- Front end of an air-assisted spray nozzle. It speeds up the air round the jet, and keeps a swirl insert in place.
- Datum: the shoulder on the nozzle's barrel, 48 mm across; distances run forward.
- Barrel: male thread M42 x 1.5 from 3 to 12 mm, where the barrel ends.
- Swirl insert: 34.7 mm across, flush with the barrel's end. It may have a few tenths of play.
- Jet on the axis: stem 10 mm thick up to 40 mm, then a hexagon 8 mm across flats, and from 43.5 mm a cone that narrows to 3 mm; its tip lies at 49 mm and should be sheltered from knocks.
- Air arrives through a 25 mm bore at 0.1 bar. Its speed at the jet should rise by at least a quarter.
- The cap comes off by hand, so that the jet can be cleaned.
- Crop spray, branches; 240 a year.

Thread, cone and mouth share one axis, so the cap is turned in 6061-T6, light enough for the end of an arm.

The M42 x 1.5 thread runs up to a floor at 12.2 mm, 0.2 mm ahead of the swirl insert, which is thus kept in without being squeezed. A relief 3 mm wide lets the threading tool run out. The floor opens to 32 mm and overlaps the insert's rim.

From there the inside narrows to a throat of 22 mm. Beside the jet about 340 mm² is left for the air, against 491 mm² in the 25 mm bore, so it runs some 1.4 times faster.

The cap ends at 52 mm, 3 mm beyond the jet's tip. Outside, the first 18 mm are a plain 48 mm cylinder to grip; then it tapers to 34 mm, which leaves a stout 6 mm wall at the mouth.

The model, in CadQuery:

```python
"""Nozzle cap. Narrows the air round the jet, and shuts the swirl core in.
z runs forward; the shoulder on the barrel, from which the brief measures, lies at z = 28."""

import cadquery as cq

NOZZLE_D = 48
NOZZLE_BACK = -26
NOZZLE_L = 54
NOZZLE_CAP_L = 52
NOZZLE_MOUTH = 34
NOZZLE_THREAD = (42, 1.5)
NOZZLE_THREAD_L = 12
SWIRL_D = 35


def turned(profile):
    """Revolves a closed list of (radius, z) about Z."""
    return cq.Workplane("XZ").polyline(profile).close().revolve(360, (0, 0), (0, 1))


NOZZLE_FRONT = NOZZLE_BACK + NOZZLE_L
SHELL_END = NOZZLE_FRONT + NOZZLE_THREAD_L
CAP_END, CAP_FLOOR, CAP_RELIEF, THROAT_D = NOZZLE_FRONT + NOZZLE_CAP_L, SHELL_END + 0.2, (42.4, 3), 22
CAP_PROFILE = [
    (NOZZLE_D / 2 - 0.5, NOZZLE_FRONT),
    (NOZZLE_D / 2, NOZZLE_FRONT + 0.5),
    (NOZZLE_D / 2, NOZZLE_FRONT + 18),
    (NOZZLE_MOUTH / 2 + 1, CAP_END - 1),
    (NOZZLE_MOUTH / 2, CAP_END),
]
CAP_INSIDE = [
    (NOZZLE_THREAD[0] / 2, NOZZLE_FRONT),
    (NOZZLE_THREAD[0] / 2, CAP_FLOOR - CAP_RELIEF[1]),
    (CAP_RELIEF[0] / 2, CAP_FLOOR - CAP_RELIEF[1]),
    (CAP_RELIEF[0] / 2, CAP_FLOOR),
    (SWIRL_D / 2 - 1.5, CAP_FLOOR),
    (THROAT_D / 2, CAP_END - 6),
    (THROAT_D / 2, CAP_END),
]

result = turned(CAP_PROFILE + CAP_INSIDE[::-1])
```
